Design the piece that joins a small robot's turret to its bearing and to the servo below. Measure from the bearing's axis and bottom face.

- Bearing: bore 65 mm, 10 mm wide, corners 0.6 mm. The inner race's face ends at 71.5 mm diameter.
- Servo disc below: 19.2 mm diameter, four M3 threads on a 14 mm circle. It slides on its spline, and its face normally lies 1.36 mm below the datum. It must take torque only.
- Fixed ring below: its floor is 1.76 mm under the datum, and 2.96 mm under it inside 32 mm diameter. Four servo screws at (±10.25, 8.3) and (±10.25, 29) mm have 3.8 mm heads, whose tops are 1.3 mm under the datum.
- Deck on top, level with the bearing's top face: four M2.5 screws at 30 mm radius, on the axes.
- Turret feet: four screws at (±24.5, ±16) mm with 4 mm shoulders that reach 1 mm below the deck, then 7 mm of M3 thread. They must locate the feet.

The load is 3.8 N m of tipping and 2.9 N m of torque.

Bearing seat and servo centring must share an axis, so I turn the hub from 6061 and drill the holes afterwards.

The seat is 65.018 mm, a light press in the race. A 1 mm flange of 69 mm diameter stops against the inner race and stays inside its 71.5 mm face. It clears the fixed floor by 0.76 mm, and the hub's underside clears the servo's screw heads by 0.3 mm.

Under the flange a collar, 1.3 mm deep and bored 19.23 mm, centres the disc on its rim. The hub's face lies 0.36 mm above the disc's normal place. The disc is drawn up to it on the spline, so the servo carries no weight.

A 51 mm well leaves a 2.5 mm floor for the disc screws and sinks their heads below the deck. The remaining rim is 7 mm wide and takes both screw patterns. Its M3 holes start with 4 mm counterbores, 1.5 mm deep, which hold the shoulders and so locate the turret's feet.

CAD program (CadQuery, mm):

```python
"""Turntable hub. z = 0 is the flange's underside, 1 mm below the bearing's bottom face."""

import math
import cadquery as cq

PLATE = 4.76
CLEAR_M3 = 3.2
LEAD_IN = 0.3
DISC_D = 19.2
DISC_CIRCLE = 7
DISC_HOLES = [(DISC_CIRCLE, 0), (0, DISC_CIRCLE), (-DISC_CIRCLE, 0), (0, -DISC_CIRCLE)]
CENTRE_SCREW_ROOM = 6.5
PILOT_D, PILOT_H, COLLAR_D = DISC_D + 0.03, 1.3, 21.2  # a collar that centres a piece on the disc's rim
DRUM_H = 39
BEARING_BORE = 65
BEARING_W = 10
RING_SEAT = 0.8
DECK_D, DECK_CIRCLE = 69, 30
HUB_FLANGE, HUB_WELL_D, HUB_FLOOR = 1, 51, 2.5
HUB_SEAT = BEARING_BORE + 0.018  # m5
DRUM_TOP = PLATE + DRUM_H
RING_TOP = DRUM_TOP + PLATE
BEARING_Z = RING_TOP - RING_SEAT
DECK_Z = BEARING_Z + BEARING_W
HUB_Z = BEARING_Z - HUB_FLANGE
HUB_H = DECK_Z - HUB_Z
FOOT_HOLES = [(24.5, 16), (24.5, -16)]
DOWEL_D = 4
DOWEL_SEAT = 1.5


def polar(radius, angle, centre=(0, 0)):
    return (centre[0] + radius * math.cos(math.radians(angle)), centre[1] + radius * math.sin(math.radians(angle)))


DECK_SCREWS = [polar(DECK_CIRCLE, 90 * k) for k in range(4)]
FOOT_SCREWS = [(s * x, y) for s in (-1, 1) for x, y in FOOT_HOLES]

HUB_OUTSIDE = [(COLLAR_D / 2, -PILOT_H), (COLLAR_D / 2, 0), (DECK_D / 2, 0), (DECK_D / 2, HUB_FLANGE),
               (HUB_SEAT / 2, HUB_FLANGE), (HUB_SEAT / 2, HUB_H - LEAD_IN), (HUB_SEAT / 2 - LEAD_IN, HUB_H)]
PILOT = [(PILOT_D / 2, 0), (PILOT_D / 2, -PILOT_H)]
HUB_TAP, HUB_DRILL = 7, 9

result = (
    cq.Workplane("XZ")
    .polyline([(CENTRE_SCREW_ROOM / 2, 0), *PILOT, *HUB_OUTSIDE, (HUB_WELL_D / 2, HUB_H), (HUB_WELL_D / 2, HUB_FLOOR), (CENTRE_SCREW_ROOM / 2, HUB_FLOOR)])
    .close()
    .revolve(360, (0, 0, 0), (0, 1, 0))
    .copyWorkplane(cq.Workplane("XY", origin=(0, 0, HUB_H)))
    .pushPoints(DISC_HOLES).hole(CLEAR_M3)
    .pushPoints(DECK_SCREWS).hole(2.5, HUB_TAP)
    .pushPoints(DECK_SCREWS).hole(2.05, HUB_DRILL)
    .pushPoints(FOOT_SCREWS).cboreHole(3, DOWEL_D, DOWEL_SEAT)
)
```
